The turning shell of a small outrunner motor holds the magnets and drives the propeller. Heights in mm above the motor's mounting face.
- Shaft: pressed in from below, seat 2.02 across, its 3 mm collar stopping at height 8.1.
- Steel ring: 15.16 outside, height 3.0 to 6.4, bonded.
- Twelve magnets inside the ring: 25 degrees each, 12.4 to 13.46 across, height 3.2 to 6.8. They must be evenly spaced.
- Winding: top at 7.35. In a crash the rotor can drop by 0.6.
- Propeller: flat seat at 10.5, two M2 screws on a 5 circle reaching 2.4 deep. A moulding stub under the hub lies on the same circle, a quarter turn from the screws.
- Housing bore 17. The winding needs cooling air.
- 12 mN m, 2 N, 50,000 rpm; 80,000 a year.

At 50,000 rpm everything has to run true to the shaft, so bore, seat and skirt are turned from bar. 7075-T6 keeps it light and holds an M2 thread only 2.4 mm long, six turns.

The outside is 16 mm, about 0.5 mm clear of the housing. The steel ring carries the magnets' pull, so the skirt over it can be 0.4 mm thin. The ring stops on a ledge at height 6.4. Twelve pockets, milled 0.4 mm into that ledge, take the magnets' ends and space them without a jig.

The web's underside is at 8.1 mm, 0.75 above the winding, so a 0.6 mm drop still leaves 0.15. Six vents leave spokes 1 mm wide and let air through to the coils.

An 8 mm seat rises to 10.5 mm for the propeller. It has four tapped holes where two would hold: the screws may use either pair, and the stub hangs free in a spare hole, so the hub sits flat.

CAD program (CadQuery, mm):

```python
"""Bell."""

from math import asin, cos, radians, sin
import cadquery as cq

M2 = 2
GLUE_GAP = 0.02  # a side
BELL_D, BELL_SKIRT_Z, BELL_WEB_Z, BELL_RIM_Z, BELL_BEVEL = 16, 3, 8.1, 9.3, 0.5  # the web clears the coils even when the rotor drops in a crash
BELL_BORE, BELL_LEDGE_D, BELL_LEDGE_Z = 15.2, 12.6, 6.4
POCKET_DEPTH, POCKET_R = 0.4, 0.5  # the comb in the ledge, which spaces the magnets
SEAT_D, SEAT_Z, PROP_PCD = 8, 10.5, 5  # the standard T mount: M2 on 5 mm, and the shaft thinned to 1.5 above the seat
PROP_HOLES = 4  # the screws take either pair, and the stub of the propeller's gate stands in a spare one
SPOKES, SPOKE_W, VENT_IN, VENT_OUT, VENT_R = 6, 1, 4.3, 6.5, 0.8
VENT_FLOOR = BELL_WEB_Z - 0.15  # the vents run out in the ledge
RING_BORE = 13.5
MAGNETS = 12
MAGNET_ARC = 25
MAGNET_OUT = RING_BORE / 2 - GLUE_GAP
SHAFT_D = 2
EDGE, LEAD_IN = 0.15, 0.3  # broken edges; a lead-in is LEAD_IN long and EDGE deep


def sector(inner, outer, arc, inset, z, height):
    """A piece of a ring about the x axis, its straight sides moved inward by inset."""
    a = radians(arc / 2) - asin(inset / inner)
    b = radians(arc / 2) - asin(inset / outer)
    return (
        cq.Workplane("XY", origin=(0, 0, z))
        .moveTo(inner * cos(a), -inner * sin(a))
        .lineTo(outer * cos(b), -outer * sin(b))
        .threePointArc((outer, 0), (outer * cos(b), outer * sin(b)))
        .lineTo(inner * cos(a), inner * sin(a))
        .threePointArc((inner, 0), (inner * cos(a), -inner * sin(a)))
        .close()
        .extrude(height)
    )


def bell_vent():
    """One opening between two spokes, about the x axis."""
    vent = sector(VENT_IN, VENT_OUT, 360 / SPOKES, SPOKE_W / 2, VENT_FLOOR, SEAT_Z)
    return vent.edges("|Z").fillet(VENT_R)


def magnet_pocket():
    """The room for the end of one magnet, about the x axis; open toward the middle of the bell."""
    pocket = sector(BELL_LEDGE_D / 2 - 2 * POCKET_R - 0.2, MAGNET_OUT + POCKET_R, MAGNET_ARC, -GLUE_GAP, BELL_LEDGE_Z, POCKET_DEPTH)
    return pocket.edges("|Z").edges(">X").fillet(POCKET_R)


bore, rim = SHAFT_D / 2, BELL_D / 2
bell = (
    cq.Workplane("XZ")
    .polyline([(BELL_BORE / 2 + EDGE, BELL_SKIRT_Z), (rim, BELL_SKIRT_Z), (rim, BELL_RIM_Z - BELL_BEVEL), (rim - BELL_BEVEL, BELL_RIM_Z), (SEAT_D / 2, BELL_RIM_Z),
               (SEAT_D / 2, SEAT_Z - EDGE), (SEAT_D / 2 - EDGE, SEAT_Z), (bore, SEAT_Z), (bore, BELL_WEB_Z + LEAD_IN), (bore + EDGE, BELL_WEB_Z), (BELL_LEDGE_D / 2, BELL_WEB_Z),
               (BELL_LEDGE_D / 2, BELL_LEDGE_Z), (BELL_BORE / 2, BELL_LEDGE_Z), (BELL_BORE / 2, BELL_SKIRT_Z + LEAD_IN)])
    .close()
    .revolve(360, (0, 0, 0), (0, 1, 0))
)

pocket = magnet_pocket()
for i in range(MAGNETS):
    bell = bell.cut(pocket.rotate((0, 0, 0), (0, 0, 1), i * 360 / MAGNETS))

vent = bell_vent()
for i in range(SPOKES):
    bell = bell.cut(vent.rotate((0, 0, 0), (0, 0, 1), (i + 0.5) * 360 / SPOKES))

prop_holes = cq.Workplane("XY").polarArray(PROP_PCD / 2, 0, 360, PROP_HOLES).circle(M2 / 2).extrude(2 * SEAT_Z)
result = bell.cut(prop_holes)
```
